Three power packages on a motor's circuit board must pass their heat to an aluminium cover above them. About 1 W comes from the whole board.
- Packages: 5 x 6 mm, centred at (-6.3, -15.8), (-0.8, -12.8) and (4.7, -15.8) from the motor's axis, the 6 along y
- Gap between their tops and the cover: 1.2 mm, varying with solder and machining
- Mounting posts, 5 mm across, stand at (±10, -10)
- A screw boss of the cover, 4.4 mm across, is centred at (0, -21.5)
- A motor lead, 1 mm thick, comes through the board at (0.3, -17.4) and is soldered and clipped on the cover's side, where the board lies 2.2 mm from the cover
- The part must stay in the cover while that is lifted on and off for repair, and must insulate

Because the gap varies, the filler has to be soft, and it must not conduct electricity. Ceramic-filled silicone sheet meets both needs, and a self-adhesive grade stays in the cover. Sheet of 1.5 mm is pressed by 0.3 in the 1.2 gap, so it still touches if one package sits a little low.

One piece for all three packages is quicker to place than three. At 15 x 5, centred at (-0.8, -14.7), it covers 60% or more of each package, ample for about 1 W. The corners are rounded to 1 mm. The one nearest a post then clears it by 0.7, which leaves room for the pad to spread. The pad's long edge, at y = -17.2, reaches 0.3 over the soldered motor lead and hangs 0.7 above the board there (2.2 - 1.5). The lead and its solder must therefore be clipped to 0.5 or less above the board, or the sharp end can press into the pad. A steel-rule die cuts this plain outline at little cost.

The model, in CadQuery:

```python
"""Thermal pad, drawn about its own centre, which lies at (-0.8, -14.7) from the motor's axis."""

import cadquery as cq

PAD_L = 15
PAD_W = 5
PAD_T = 1.5
PAD_CORNER = 1

result = (
    cq.Workplane("XY")
    .rect(PAD_L, PAD_W)
    .extrude(PAD_T)
    .edges("|Z")
    .fillet(PAD_CORNER)
)
```
